A fixed shelf is needed for a hallway wardrobe's bays. The buyer fits it with a screwdriver, and it also ties the two uprights together.
- The uprights are 476 mm apart and 424 mm deep. Depths below are from the front edge.
- The left upright carries 34 mm connector bolts for 15 × 12 mm cams at 69 and 323, and 8 mm dowels standing out 20 mm at 37 and 291.
- The right one has bolts at 101 and 355, dowels at 133 and 387.
- All lie in the shelf's middle plane.
- Load: 15 kg spread over the shelf, with no more than 3 mm of sag when new.
- Damp coats and bags lie on it.
- 6,000 a year.

The cams settle the thickness. Each is 12 mm high and needs a 12.5 mm bore, which leaves 3.5 mm in a 16 mm board. Sag then is small: 150 N over 476 mm gives 0.5 mm at 3,000 N/mm².

I use faced MDF, 476 × 424 mm, routed so that the cam bores get flat bottoms. They open downward, and the upper face stays whole. Each bore is 15.3 mm wide and centred 34.15 mm from the end, so the cam bears on the wall nearest the upright. The bolt holes, 8 mm wide and 28 mm deep, break into the cam bores. Dowel holes are 21.5 mm deep.

The left pattern is the right one turned through half a turn (424 − 69 = 355, 424 − 37 = 387), so the shelf fits either way round, and the buyer needn't look for its front. Cut edges are sealed and painted.

CAD program (CadQuery, mm):

```python
"""Shelf."""

import cadquery as cq

T = 16
BAY, D = 476, 424  # clear width of a column, depth of the uprights
CAM_D = 15
CAM_IN = 34
CAM_BORE = (15.3, 12.5)
BOLT_BORE = (8, 28)
DOWEL_EDGE = (8, 21.5)
CAMS_Y = {1: (69, 323), -1: (101, 355)}
DOWELS_Y = {1: (37, 291), -1: (133, 387)}


def cam_centre(size):
    """From the board's edge; the cam bears on the wall of its bore that is nearest it."""
    return CAM_IN + (size[0] - CAM_D) / 2


def cam_ends(board, length, size):
    """Both ends of a level board: cams from the underside, bolts and dowels from the edge."""
    seats = [(face * (cam_centre(size) - length / 2), y) for face in (1, -1) for y in CAMS_Y[face]]
    underside = cq.Workplane("XY", origin=(0, 0, -T / 2))
    board = board.cut(underside.pushPoints(seats).circle(size[0] / 2).extrude(size[1]))
    for face in (1, -1):
        edge = cq.Workplane("YZ", origin=(-face * length / 2, 0, 0))
        for (diameter, depth), places in ((BOLT_BORE, CAMS_Y), (DOWEL_EDGE, DOWELS_Y)):
            points = [(y, 0) for y in places[face]]
            board = board.cut(edge.pushPoints(points).circle(diameter / 2).extrude(face * depth))
    return board


shelf = cq.Workplane("XY").box(BAY, D, T, centered=(True, False, True))
shelf = cam_ends(shelf, BAY, CAM_BORE)

result = shelf
```
